- Carries the drop-out holder of a pole fuse. The holder swings down and hangs, and is lifted out by hook stick only from there.
- Datum: pivot axis and mid-plane, holder shut; "inward" is towards the insulator.
- Holder: 14 mm pivots, 64 mm over their ends. Lobes beside them, 12 mm in radius and 45 mm over both, face inward until it is about 130 degrees open. Its 23 mm wide body swings between.
- Support: the flat underside of a steel arm 36 mm wide, 41 mm above the axis. The arm's end is 55.5 mm inward, its M10 bolt 71.5 mm.
- The same bolt holds the contact's tail, a copper strip and a strap below, each 40 mm wide.
- Contact leaves, each under a steel backup leaf, all 0.76 mm thick and 52 mm over both sides, have 3.1 mm holes 22 and 31 mm inward, 17.5 mm each side. The contact leaves carry the current.
- Loads: a 200 N pull, and an upward kick when the fuse blows.
- Outdoors, ungreased for years; 20,000 yearly.

The pivots must lift out when the holder hangs, yet stay put when the fuse kicks. So the pockets are open, and their mouths lead inward and up at 45 degrees: a pivot has to move inward before it can rise. Shoulders 12.5 mm inward of the axis stand behind the holder's 12 mm lobes and stop that move after 0.5 mm. Once the holder hangs, the lobes have turned away and the path is free.

The pockets are 14.3 mm for 14 mm pivots, loose enough to use as cast. Rust there could hold the holder up, so I choose aluminium bronze, which needs no coating. Pockets, shoulders and recesses face several ways, which suits investment casting. Only the rivet holes are drilled afterwards.

The 5 mm cheeks stand 54 mm apart, to clear the contact leaves. Round the pockets they thicken to 9 mm, which lengthens the bearing and guides the lobes in a 46 mm gap. A 26 mm slot lets the holder's body through.

A recess 36.8 mm wide keys the hinge to the arm, and walls 40.8 mm apart key the contact's tail, the copper strip and the strap.

The model, in CadQuery:

```python
"""Hinge."""

import math

import cadquery as cq

CAST_EDGE, CAST_FILLET, SEAT_FILLET = 0.8, 1.5, 0.5
ARM_Z = 269
ARM_T = 8
ARM_BOLT = 74
ARM_W = 36
BOLT_HOLE = 11
RIVET_GRIP = 4.5
RIVET_HOLE = 3.1
RIVET_ROOM = 3.5
PIVOT_AT = (-145.5, -310)
PIVOT_D = 14
LOBE_R = 12
LEAF_T = 0.76
LEAF_X = 26.5
RIVET_Y, RIVET_PITCH = 17.5, 9
HINGE_W, HINGE_WALL, HINGE_TAIL_W, HINGE_GAP, SEAT_PLAY = 64, 5, 48, 26, 0.4
HINGE_TOP, LEDGE_X, TAPER_X = 43, 15.5, 57
LEDGE_Z, SEAT_X, KEY_X = 38, 54, 63  # from KEY_X on the walls key the contact, strip and strap
SEAT_Z = LEDGE_Z - LEAF_T
HINGE_END = 81
POCKET_D = PIVOT_D + 0.3
HINGE = [(LEDGE_X, HINGE_TOP, 1), (12, 1.7, 8), (5, -5), (-5, 5), (-2.5, 8, 1), (-3.5, 12.5, 3), (-8.3, 17.5, 4), (-9.5, 32, 2), (-14, 32, 2),
         (-14.5, -20.5, 3), (1.5, -24, 3), (47, 19), (50, 22.5, 4), (65, 26.5), (HINGE_END, SEAT_Z, 1), (HINGE_END - 2, HINGE_TOP, 2)]
RIB, RIB_W, RIB_H = [(4, -12), (50, 32)], 3.5, 1.5
LOCK_X, LOCK_Z, LOCK_GAP = LOBE_R + 0.5, 6, 36  # shoulders behind the lobes take the recoil
LOCK = [(LOCK_X, LOCK_Z), (LOCK_X, -3, 1), (16.5, -3, 1), (18, LOCK_Z)]
BOLSTER_GAP, CHEEK_GAP = 46, HINGE_W - 2 * HINGE_WALL  # bolsters thicken the lower cheeks and funnel the lobes
BOLSTER = [(-CHEEK_GAP / 2, -26), (-BOLSTER_GAP / 2, -26), (-BOLSTER_GAP / 2, LOCK_Z), (-CHEEK_GAP / 2, 16)]  # as (y, z)
STRAP_W = 40
SEAT_BOLT_X = -ARM_BOLT - PIVOT_AT[0]
RIVET_Z = SEAT_Z - LEAF_T + RIVET_GRIP


def outline(points):
    """A sketch through the points, rounded where a point has a radius."""
    face = cq.Face.makeFromWires(cq.Wire.makePolygon([cq.Vector(*p[:2]) for p in points], close=True))
    for radius in sorted({p[2] for p in points if p[2:]}):
        corners = [cq.Vector(*p[:2]) for p in points if radius in p[2:]]
        face = face.fillet2D(radius, [v for v in face.Vertices() if v.Center() in corners])
    return cq.Sketch().face(face.outerWire())


def rounded(width, height, radius):
    return cq.Sketch().rect(width, height).vertices().fillet(radius)


def blend(body, radius, *points):
    """Rounds the edges that lie nearest to the points."""
    edges = body.edges().vals()
    spots = [cq.Vertex.makeVertex(*point) for point in points]
    return body.newObject([min(edges, key=spot.distance) for spot in spots]).fillet(radius)


def both_sides(half):
    return half + [(x, -y, *r) for x, y, *r in reversed(half)]


machined = True

inside, key, recess = CHEEK_GAP / 2, STRAP_W / 2 + SEAT_PLAY, -ARM_Z - PIVOT_AT[1]
hollow = (
    cq.Workplane("XY", origin=(0, 0, SEAT_Z))
    .placeSketch(outline(both_sides([(SEAT_X, -inside), (TAPER_X, -inside, CAST_FILLET), (KEY_X, -key, CAST_FILLET), (HINGE_END, -key)])))
    .extrude(-SEAT_Z)
    .faces(">Z").edges().filter(lambda e: abs(e.Center().y) > 1).fillet(SEAT_FILLET)
    .union(cq.Workplane("YZ").placeSketch(rounded(CHEEK_GAP, 2 * LEDGE_Z, CAST_FILLET)).extrude(SEAT_X, both=True))
    .cut(cq.Workplane("YZ", origin=(SEAT_X, 0, 0)).placeSketch(outline(BOLSTER)).extrude(-HINGE_END))
    .union(cq.Workplane("XY", origin=(0, 0, SEAT_Z)).box(SEAT_X, HINGE_GAP, HINGE_W, centered=(False, True, False)))
    # keys it to the arm
    .union(cq.Workplane("XY", origin=(SEAT_X, 0, recess)).box(HINGE_W, ARM_W + 2 * SEAT_PLAY, ARM_T, centered=(False, True, False)))
    # sinks the rivets' heads, and drains into the slot
    .union(
        cq.Workplane("XY", origin=(LEAF_X, 0, RIVET_Z))
        .placeSketch(rounded(RIVET_PITCH + 2 * RIVET_ROOM, 2 * (RIVET_Y + RIVET_ROOM), RIVET_ROOM))
        .extrude(HINGE_WALL)
    )
)

hinge = (
    cq.Workplane("XZ")
    .placeSketch(outline(HINGE))
    .extrude(HINGE_W / 2)
    .faces("<Y").edges().fillet(CAST_EDGE)
    .cut(cq.Workplane("XZ").circle(POCKET_D / 2).extrude(HINGE_W, both=True))
    .intersect(
        cq.Workplane("XY")
        .placeSketch(outline(both_sides([(-HINGE_END, -HINGE_W / 2), (TAPER_X, -HINGE_W / 2), (HINGE_END, -HINGE_TAIL_W / 2)])))
        .extrude(HINGE_W, both=True)
    )
    .cut(hollow)
)
hinge = blend(hinge, SEAT_FILLET, (TAPER_X, -ARM_W / 2, recess), (LEAF_X, -RIVET_Y - RIVET_ROOM, RIVET_Z))

lock = (
    cq.Workplane("XZ", origin=(0, -BOLSTER_GAP / 2, 0))
    .placeSketch(outline(LOCK))
    .extrude((LOCK_GAP - BOLSTER_GAP) / 2)
)
(x0, z0), (x1, z1) = RIB
rib = (
    cq.Workplane("XZ", origin=(0, -HINGE_W / 2, 0))
    .center((x0 + x1) / 2, (z0 + z1) / 2)
    .slot2D(math.hypot(x1 - x0, z1 - z0) + RIB_W, RIB_W, math.degrees(math.atan2(z1 - z0, x1 - x0)))
    .extrude(RIB_H, taper=25)
)
hinge = (
    hinge.union(lock)
    .union(rib)
    .mirror("XZ", union=True)
    .cut(cq.Workplane("XY", origin=(SEAT_BOLT_X, 0, 0)).circle(BOLT_HOLE / 2).extrude(HINGE_W, both=True))
)
if machined:
    hinge = hinge.cut(
        cq.Workplane("XY", origin=(LEAF_X, 0, RIVET_Z))
        .rarray(RIVET_PITCH, 2 * RIVET_Y, 2, 2)
        .circle(RIVET_HOLE / 2)
        .extrude(-RIVET_GRIP)
    )

result = hinge
```
